Powder for the tablets is swept into the dies by two paddles, each on a short upright shaft driven from below. You are designing that shaft. A press has two; 80 a year.

Going up from the underside of the lower bearing, it meets:

- 0 to 5 mm: ball bearing, bore 12
- 5 to 17 mm: gear, bore 12, with a 4 x 4 key from 6 to 16
- 17 to 22 mm: second ball bearing, bore 12
- 23 to 26 mm: lip seal for a 12 mm shaft, which keeps powder from the gears
- 26.5 to 43.8 mm: paddle, bore 12 mm with two flats 9 mm apart
- 44 mm: underside of the feeder's clear lid

It turns at 180 rpm. The feeder motor's peak of 14 N m reaches it through 40 and 24 teeth, as 8.4 N m.

Operators lift the paddle off upward by hand for washing. The upper end stands in the product, so it must tolerate powder and cleaning agents.

Everything on this shaft goes on in a row, and the paddle has to come off by hand. So it has no shoulder. Up to 22 mm it is 12.01 mm across, a light press for both bearings, and is ground there. Above that it is eased to 11.95 mm, so that the upper bearing slides down to its seat and the paddle lifts off freely. From 22 to 26.5 mm this eased part is plunge-ground too, to Ra 0.2 to 0.8 µm: the seal's lip runs there, and turning marks would wear it and lead powder past it.

Two flats, 8.95 mm apart from 26.5 mm up, drive the paddle. There is no screw or pin in the powder to work loose. The shaft ends at 43 mm, 1 mm under the lid.

I turn it from 316L, because its top stands in the product and is washed. The flats and the key seat are milled.

The flats are the weakest section. Counting only the 8.95 mm circle between them, 8.4 N m gives 16 × 8,400/(π × 8.95³) = 60 MPa in shear, which 316L carries.

The part in FreeCAD (millimetres):

```python
"""Paddle shaft."""

import FreeCAD as App
import Part
from FreeCAD import Vector

FEEDER_TOP = 21
SOLE = 3
GEAR_Z = -17
GEAR_FACE = 10
FEEDER_BEARING_Z = (-23, -6)
SHAFT_FLATS = 9
FEEDER_SHAFT_D = 12
SHAFT_ENDS = {"paddle": (FEEDER_TOP - 1, SOLE + 0.5), "idler": (-1, None)}  # top, and where the flats begin
KEYS = {12: (4, 2.5, 1.8)}  # DIN 6885: width, depth in shaft, in hub
RUN = 0.05


def journal(d):
    """A bearing's seat on a shaft, m6."""
    return d + (0.01 if d < 18 else 0.02)


def key_seat(d, length, z):
    width, depth, _ = KEYS[d]
    x, r = d / 2 - depth, width / 2
    low, high = z - length / 2 + r, z + length / 2 - r
    outline = Part.Wire([
        Part.LineSegment(Vector(x, r, low), Vector(x, r, high)).toShape(),
        Part.Arc(Vector(x, r, high), Vector(x, 0, high + r), Vector(x, -r, high)).toShape(),
        Part.LineSegment(Vector(x, -r, high), Vector(x, -r, low)).toShape(),
        Part.Arc(Vector(x, -r, low), Vector(x, 0, low - r), Vector(x, r, low)).toShape(),
    ])
    return Part.Face(outline).extrude(Vector(depth + 1, 0, 0))


def shaft_flats(start, end, play=RUN):
    width, y = FEEDER_SHAFT_D + 2, (SHAFT_FLATS - play) / 2
    return [Part.makeBox(width, 4, end - start, Vector(-width / 2, low, start)) for low in (-y - 4, y)]


def make_feeder_shaft(kind):
    """Its lower end is z = 0. Above the upper bearing it is eased, so that bearing and paddle slide on."""
    (top, flats_from), foot = SHAFT_ENDS[kind], FEEDER_BEARING_Z[0]
    seat_r, seat_end = journal(FEEDER_SHAFT_D) / 2, SHAFT_ENDS["idler"][0] - foot
    eased_r, end = (FEEDER_SHAFT_D - RUN) / 2, top - foot
    lead = 0.5
    profile = [
        (0, 0),
        (seat_r - lead, 0),
        (seat_r, lead),
        (seat_r, seat_end),
        (eased_r, seat_end),
        (eased_r, end - lead),
        (eased_r - lead, end),
        (0, end),
        (0, 0),
    ]
    outline = Part.makePolygon([Vector(r, 0, z) for r, z in profile])
    spindle = Part.Face(outline).revolve(Vector(0, 0, 0), Vector(0, 0, 1), 360)
    spindle = spindle.cut(key_seat(FEEDER_SHAFT_D, GEAR_FACE, GEAR_Z + GEAR_FACE / 2 - foot))
    for flat in shaft_flats(flats_from - foot, end):
        spindle = spindle.cut(flat)
    return spindle.removeSplitter()


result = make_feeder_shaft("paddle")
Part.show(result)
```
